Under a drone's pan motor, this piece carries the whole camera arm. Heights go down from the motor's output face.

- Above: a 21.5 mm flange with a 9.98 mm spigot, 2 mm high, and four M2.5 threads on a 16 mm circle.
- Below: a lid with a plug of 32.95 mm, 7 mm long, and a 38 mm rim whose upper face is at 26. Four M2.5 threads point outward from the plug at 22.5, a quarter turn apart.
- A cable in a 7 mm soft sleeve runs down the axis.
- The arm must come off without disturbing the motor, and the motor's screws must then be in reach.
- Load: about 2.2 kg at 2 g, and 0.3 N m of motor torque.
- 100 a year.

Both neighbours are round and share one axis, so the column is a turned cup, open at the bottom. With the lid off, a driver reaches the four motor screws from below, through 2.9 mm holes in a 4 mm web.

The web has a 10.02 mm recess, 2.2 mm deep, that centres on the spigot, and a 7 mm hole for the cable's sleeve. Under it a 24 mm neck, 21.2 mm inside, just clears the screw heads. At 9 mm down it widens to a 38 mm drum with a 33 mm bore for the lid's plug. Four 2.9 mm side holes at 22.5 mm, drilled in a jig, take the lid's screws, so the arm is released from the side.

Load doesn't set the walls: 43 N on the neck's 99 mm² is under 1 MPa. They are 1.4 mm in the neck and 2.5 mm in the drum, in 6061-T6.

The part in build123d (millimetres):

```python
"""Pan column."""

import math
from build123d import *

CLEAR = {2: 2.4, 2.5: 2.9, 3: 3.4, 4: 4.5}  # clearance holes
LEAD_IN = 0.4
QUARTERS = (0, 90, 180, 270)
FLANGE_PCD = 16
PILOT_D = 10
PILOT_H = 2
BORE_D = 7
PILOT_SEAT_D = PILOT_D + 0.02
PILOT_SEAT_H = PILOT_H + 0.2
NECK_D, NECK_H, DRUM_D, DRUM_H, DRUM_BORE, WEB = 24, 9, 38, 26, 33, 4
LID_PLUG = 7
DOWN = (Align.CENTER, Align.CENTER, Align.MAX)


def polar(r, angle):
    return r * math.cos(math.radians(angle)), r * math.sin(math.radians(angle))


def ring_of(pcd, count=4, start=45):
    return [polar(pcd / 2, start + 360 * k / count) for k in range(count)]


def facing(origin, normal, x_dir=None):
    return Plane(origin, x_dir=x_dir, z_dir=normal)


def holes(face, spots, d, depth):
    """Holes into the part being built, from a plane whose normal points out of it."""
    with Locations(*[face.location * Pos(*spot) for spot in spots]):
        Cylinder(d / 2, depth, align=DOWN, mode=Mode.SUBTRACT)


def lead_in(face, d, spot=(0, 0)):
    with Locations(face.location * Pos(*spot)):
        Cone(d / 2, d / 2 + LEAD_IN, LEAD_IN, align=DOWN, mode=Mode.SUBTRACT)


def bore(face, d, depth, spot=(0, 0)):
    """A seat, with a lead-in at its mouth."""
    holes(face, [spot], d, depth)
    lead_in(face, d, spot)


def half_section(points):
    """The outline (radius, z) of a round piece, to be revolved about z."""
    return Plane.XZ * Face(Wire.make_polygon([(r, z, 0) for r, z in points]))


def level(z):
    return Plane.XY.offset(z)


CENTRE = [(0, 0)]


def flange_seat(face, depth, screws=ring_of(FLANGE_PCD)):
    """What a drive's output flange is screwed to: the pilot's recess, the screws and the cable way."""
    bore(face, PILOT_SEAT_D, PILOT_SEAT_H)
    holes(face, CENTRE, BORE_D, depth)
    holes(face, screws, CLEAR[2.5], depth)


LID_SCREW_Z = LID_PLUG / 2 - DRUM_H

neck, drum, room = NECK_D / 2, DRUM_D / 2, DRUM_BORE / 2
with BuildPart() as column:
    revolve(half_section([(0, 0), (neck, 0), (neck, -NECK_H), (drum - 0.6, -NECK_H), (drum, -NECK_H - 0.6), (drum, -DRUM_H), (room + 0.3, -DRUM_H), (room, 0.3 - DRUM_H), (room, -NECK_H - 2),
                          (neck - 1.4, -NECK_H - 2), (neck - 1.4, -WEB), (0, -WEB)]))
    flange_seat(level(0), WEB)
    for a in QUARTERS:
        holes(facing((*polar(drum, a), LID_SCREW_Z), (*polar(1, a), 0)), CENTRE, CLEAR[2.5], 4)

result = column.part
```
